- Plate between the motor and the first gears of a robot gripper; it sets their centre distance. Datum: gripper axis, at the motor's mounting face, z toward the gears.
- Motor, below: axis at (0, −3.5), pilot 12 mm × 1.5, three M3 threads on a 22 mm circle at 30°, 150° and 270°. Peak torque 0.18 N m.
- Layshaft, above: axis at (0, 14), in a 4 × 9 × 2.5 ball bearing whose top lies at z 3.1. Side load up to 55 N.
- A gear of 14.35 mm radius turns on the layshaft, its underside at z 3.6.
- Gear bridge, above: rests at z 3.1, with M3 screws at (±27, ±6) and 3 mm dowels at (±27, 0).
- Room: 65 × 21.8 mm along the arms; in the middle 32 mm wide, y −23 to 29.6.
- 800 a year.

What matters here is the 17.5 mm between motor and layshaft, so the motor's pilot hole, the bearing seat and the dowel holes are all cut in one holding. The plate is milled from 6061-T6, then faced to thickness from the other side.

It is 3.1 mm thick. The bearing takes 2.5 mm of that and stands on a 0.6 mm floor, opened to 7.6 mm so that only the outer ring touches. The seat is 9.006 mm, a sliding fit.

The motor screws are countersunk 0.1 mm below the surface. Two of them lie 15.3 mm from the layshaft, under a gear of 14.35 mm radius that runs only 0.5 mm above the plate, so a raised head would foul it.

A 63 × 20.6 mm bar reaches the bridge screws, and a 28 × 39.5 mm middle carries motor and bearing. The dowels are pressed here in 2.98 mm holes, so the drive locates itself as it goes up.

CAD program (CadQuery, mm):

```python
"""Motor carrier."""

import math
import cadquery as cq

CLEAR = {2: 2.2, 2.5: 2.9, 3: 3.4, 5: 5.3}
SUNK_HEAD = 2.24  # ISO 10642: head diameter over thread diameter
LEAD_IN = 0.3
SEAT = 0.02  # interference of the dowels pressed into this plate
RING_SLIP = 0.006
MODULE = 0.5
PINION_TEETH = 14
FIRST_TEETH = 56
OUTPUT_TEETH = 42
LAY_Y = MODULE * (PINION_TEETH + OUTPUT_TEETH) / 2
MOTOR_Y = LAY_Y - MODULE * (PINION_TEETH + FIRST_TEETH) / 2
MOTOR_PILOT = (12, 1.5)
MOTOR_FLANGE = (30, 3.7)
MOTOR_PCD = 22
MOTOR_SCREW_ANGLE = 30
CARRIER_T, CARRIER_ARM, CARRIER_PLATE, CARRIER_CORNER = 3.1, (63, 20.6), (28, 39.5), 4.2
BRIDGE_SCREW_AT = (27, 6)
BRIDGE_SPAN = 46
BRIDGE_DOWEL = (3, 8)
LAY_BEARING = (4, 9, 2.5)
LAY_LIP_D = 7.6


def four(x, y):
    return [(x, y), (-x, y), (-x, -y), (x, -y)]


def sunk_hole(plate, points, size, below=0.0):
    """Clearance holes whose countersink lets the head lie so far below the face."""
    return plate.pushPoints(points).cskHole(CLEAR[size], SUNK_HEAD * size + 2 * below, 90)


def carrier_outline():
    """The bar that reaches the four bridge screws, joined to the motor plate."""
    front = MOTOR_Y - MOTOR_FLANGE[0] / 2
    arm = cq.Workplane("XY").rect(*CARRIER_ARM).extrude(CARRIER_T).edges("|Z").fillet(CARRIER_CORNER)
    middle = (
        cq.Workplane("XY", origin=(0, front + CARRIER_PLATE[1] / 2, 0))
        .rect(*CARRIER_PLATE)
        .extrude(CARRIER_T)
        .edges("|Z")
        .fillet(3)
    )
    x, y = BRIDGE_SPAN / 2, CARRIER_ARM[1] / 2 + 0.01
    return (
        arm.union(middle)
        .edges("|Z")
        .edges(cq.selectors.BoxSelector((-x, -y, 0), (x, y, CARRIER_T)))
        .fillet(CARRIER_CORNER)
    )


MOTOR_SCREWS = [
    (MOTOR_PCD / 2 * math.cos(a), MOTOR_Y + MOTOR_PCD / 2 * math.sin(a))
    for a in (math.radians(MOTOR_SCREW_ANGLE + 120 * k) for k in range(3))
]
BRIDGE_DOWELS = [(s * BRIDGE_SCREW_AT[0], 0) for s in (1, -1)]
LAY_SEAT_D = LAY_BEARING[1] + RING_SLIP
DOWEL_D = BRIDGE_DOWEL[0] - SEAT

carrier = (
    carrier_outline()
    .faces(">Z")
    .workplane(origin=(0, 0, CARRIER_T))
    .pushPoints([(0, MOTOR_Y)])
    .hole(MOTOR_PILOT[0])
    .pushPoints([(0, LAY_Y)])
    .cboreHole(LAY_LIP_D, LAY_SEAT_D, LAY_BEARING[2])
)
carrier = sunk_hole(carrier, MOTOR_SCREWS, 3, 0.1)
carrier = (
    carrier.pushPoints(four(*BRIDGE_SCREW_AT))
    .hole(CLEAR[3])
    .pushPoints(BRIDGE_DOWELS)
    .cskHole(DOWEL_D, DOWEL_D + 2 * LEAD_IN, 90)
)

# lead-ins of the bearing seat and the motor pilot
carrier = (
    carrier.faces(">Z")
    .edges(cq.selectors.NearestToPointSelector((0, LAY_Y, CARRIER_T)))
    .chamfer(LEAD_IN)
)
carrier = (
    carrier.faces("<Z")
    .edges(cq.selectors.NearestToPointSelector((0, MOTOR_Y, 0)))
    .chamfer(LEAD_IN)
)

result = carrier
```
